Four fingers pull this lever to drive a caulking gun's push rod. Datum: its pivot axis; x rearward, z up, with the trigger open.

- Pivot: a 5.8 mm rivet through a frame section 17 mm wide.
- Drive pin: a second 5.8 mm rivet, 7.5 mm behind and 10 mm above the pivot, carrying a link eye 17.4 mm wide.
- Both rivets leave 25.4 mm between head and tail washer.
- Fingers pull about 80 mm from the pivot, with 250 N at worst. The drive pin then carries about 1,830 N.
- It swings 42.7° and must stop on the handle's 4.2 mm web, about 18 mm behind and 93 mm below the pivot.
- Bare hands, damp, 5 to 40 °C, about 11,700 squeezes.
- 100,000 a year, at low cost.

The trigger must straddle the frame and the link, so it is a channel open toward the handle. I mould it in PA6-GF30; one slide forms the drafted channel.

It is 25 mm wide, which leaves the rivets 0.4 mm of end play. The 3.5 mm cheeks leave 18 mm between them, clear of both the frame and the link eye. The holes are 6 mm, so the rivets turn freely.

Three ribs, drafted from about 2 mm thick at the root to 1.8 mm at the handle side, tie the cheeks together, and the lowest lands on the handle's web as the closed stop. The finger face curves outward, with its edges rounded to 2.3 mm.

At 1,830 N the drive pin presses on the cheeks with 1,830/(2 × 3.5 × 5.8) = 45 MPa. I estimate 90 MPa in the cheeks and 126 MPa at a hole's edge, so a blocked squeeze is the first thing to try on samples.

The part in FreeCAD (millimetres):

```python
"""Trigger. The origin is on the push rod's axis, 35.5 mm ahead of the pivot and 30.5 mm above it; x rearward, z up."""

from math import cos, degrees, radians, sin, tan
import FreeCAD as App
import Part
from FreeCAD import Vector


def polar(start, length, angle):
    """The (x, z) that lies length from start, at angle above +x."""
    return start[0] + length * cos(radians(angle)), start[1] + length * sin(radians(angle))


DRAFT = 1
CORE_DRAFT = 0.6
ROOT_R = 0.8
PIVOT = (35.5, -30.5)
DRIVE_ARM, DRIVE_LEAN = 12.5, 37  # the arm is kept short, for the thrust
DRIVE_PIN = polar(PIVOT, DRIVE_ARM, 90 - DRIVE_LEAN)
TRIGGER_W, TRIGGER_EDGE_R = 25, 2.3
TRIGGER = [(44, -8, 7.3), (54.5, -18.5, 7.3), (40, -37.5, 80), (14.5, -59, 110), (-2.5, -83, 120), (-18, -120, 45),
           (-39.5, -133, 2.6), (-44, -128.5, 2.6), (-29, -121.5, 15), (-20, -87.5, 180), (1, -53, 12), (-2, -42, 3), (27.5, -25.8, 55)]
CHEEK, CHANNEL_WAY = 3.5, -30
CHANNEL = [(12, -20, 2), (12, -32, 1), (18, -36, 0.5), (1.5, -44, 1.5), (4.2, -53.4, 14), (-17, -89, 175), (-26.5, -123.6, 13),
           (-35.5, -127.5, 1.2), (4, -153, 2), (83, -17, 2), (40, 5, 2)]
TRIGGER_RIBS, TRIGGER_RIB_T = [(4, -66), (-9, -88), (-18, -108)], 2.4  # the lowest one meets the handle
RIVET_HOLE = 6

Y_AXIS = Vector(0, 1, 0)
ALONG = Vector(cos(radians(CHANNEL_WAY)), 0, sin(radians(CHANNEL_WAY)))
ACROSS = Vector(-sin(radians(CHANNEL_WAY)), 0, cos(radians(CHANNEL_WAY)))


def outline(corners, y=0, inset=0):
    """The edges of a closed side profile at y, of straight lines with rounded corners.

    An inset moves them to the right of their course, which is inward if the corners run clockwise.
    """
    arcs = []
    for i, (x, z, radius) in enumerate(corners):
        corner = Vector(x, y, z)
        before, after = corners[i - 1], corners[(i + 1) % len(corners)]
        back = (Vector(before[0], y, before[1]) - corner).normalize()
        ahead = (Vector(after[0], y, after[1]) - corner).normalize()
        half_angle = back.getAngle(ahead) / 2
        reach = radius / tan(half_angle)
        bisector = (back + ahead).normalize()
        centre = corner + bisector * (radius / sin(half_angle))
        start = corner + back * reach + back.cross(Y_AXIS) * inset
        end = corner + ahead * reach + Y_AXIS.cross(ahead) * inset
        middle = centre - bisector * (start - centre).Length
        arcs.append((start, middle, end))

    edges = []
    for i, (start, middle, end) in enumerate(arcs):
        edges.append(Part.LineSegment(arcs[i - 1][2], start).toShape())
        edges.append(Part.Arc(start, middle, end).toShape())
    return edges


def slab(corners, width, edge, taper=DRAFT):
    """A side profile, extruded and drafted to both sides of the parting plane y = 0."""
    root = outline(corners)
    tip = outline(corners, -width / 2, width / 2 * tan(radians(taper)))
    faces = [Part.Face(Part.Wire(root)), Part.Face(Part.Wire(tip))]
    for low, high in zip(root, tip):
        a, b = [v.Point for v in low.Vertexes]
        d, c = [v.Point for v in high.Vertexes]
        if isinstance(low.Curve, Part.Circle):
            angle = degrees(low.LastParameter - low.FirstParameter)
            faces.append(Part.LineSegment(a, d).toShape().revolve(low.Curve.Center, low.Curve.Axis, angle))
        else:
            faces.append(Part.Face(Part.makePolygon([a, b, c, d, a])))
    half = Part.Solid(Part.Shell(faces))

    side = min(half.Faces, key=lambda f: f.CenterOfMass.y)
    half = half.makeFillet(edge, side.Edges)
    return half.fuse(half.mirror(Vector(0, 0, 0), Y_AXIS))


def trigger_channel():
    """The room between the trigger's cheeks, drafted toward the handle."""
    reach = 200
    half = TRIGGER_W / 2 - CHEEK
    spread = reach * tan(radians(CORE_DRAFT))
    origin = Vector(DRIVE_PIN[0], 0, DRIVE_PIN[1]) - ACROSS * reach
    points = [
        origin + ALONG * x + Y_AXIS * y
        for x, y in [(-reach, -half + spread), (reach, -half - spread), (reach, half + spread), (-reach, half - spread)]
    ]
    wedge = Part.Face(Part.makePolygon(points + points[:1])).extrude(ACROSS * (2 * reach))

    profile = Part.Face(Part.Wire(outline(CHANNEL, TRIGGER_W / 2)))
    channel = profile.extrude(Vector(0, -TRIGGER_W, 0)).common(wedge)
    edges = [e for e in channel.Edges if abs(e.tangentAt(e.FirstParameter).y) < 0.5]
    return channel.makeFillet(ROOT_R, edges)


ribs = []
for x, z in TRIGGER_RIBS:
    centre = Vector(x, TRIGGER_W, z)
    foot = TRIGGER_RIB_T / 2
    top = foot - 2 * TRIGGER_W * tan(radians(CORE_DRAFT))
    points = [
        centre + ALONG * along + ACROSS * across
        for along, across in [(-TRIGGER_W, -foot), (-TRIGGER_W, foot), (TRIGGER_W, top), (TRIGGER_W, -top)]
    ]
    ribs.append(Part.Face(Part.makePolygon(points + points[:1])).extrude(Vector(0, -2 * TRIGGER_W, 0)))

rivet_holes = [
    Part.makeCylinder(RIVET_HOLE / 2, 2 * TRIGGER_W, Vector(x, -TRIGGER_W, z), Y_AXIS)
    for x, z in [PIVOT, DRIVE_PIN]
]

trigger = (
    slab(TRIGGER, TRIGGER_W, TRIGGER_EDGE_R)
    .cut(trigger_channel().cut(ribs))
    .cut(rivet_holes)
)

result = trigger
Part.show(result)
```
